- Guides an aluminium piston in an anodised aluminium tube, so that the two never touch.
- Tube bore 38 mm, greased. Piston 37 mm, with a groove 8 mm wide and 35 mm across its floor, starting 2 mm from the piston's rear face.
- The part must go on over the 37 mm piston, which is in one piece.
- It slides up to 166 mm at 203 mm/s, in both directions. Side load is small: the weight of piston and rod, and what the drive's alignment adds.
- Air must pass from one side of the piston to the other.
- Indoors; the actuator warms up in use.
- 300 a year, replaced when the actuator is overhauled.

This is a bearing, not a seal. Acetal slides well on an anodised bore with little grease and does not scratch it. I turn the ring from tube, part it off and slit it.

The outside is 37.85 mm, 0.15 under the bore, while the piston stands 0.5 mm clear of the tube all round. The ring therefore touches long before the metal does. The bore is 35 mm, to sit on the groove's floor, which gives a wall of 1.4 mm. At 7.8 mm wide it has 0.2 mm of play in the groove.

The 2 mm slit does three jobs. It lets the ring spring open over the piston, it lets air by, and it takes up growth: 40 °C of warming lengthens the ring by about 0.5 mm round its circumference, which would otherwise use up most of its clearance in the bore.

The model, in CadQuery:

```python
"""Wear ring."""

import cadquery as cq

RING_D = 37.85
RING_BORE = 35
RING_W = 8
RING_SLIT = 2
RING_PLAY = 0.2


def make_washer(d, bore, thickness):
    return cq.Workplane("XY").circle(d / 2).circle(bore / 2).extrude(thickness)


slit = cq.Workplane("XY").box(RING_SLIT, RING_D, RING_W, centered=(True, False, False))

result = make_washer(RING_D, RING_BORE, RING_W - RING_PLAY).cut(slit)
```
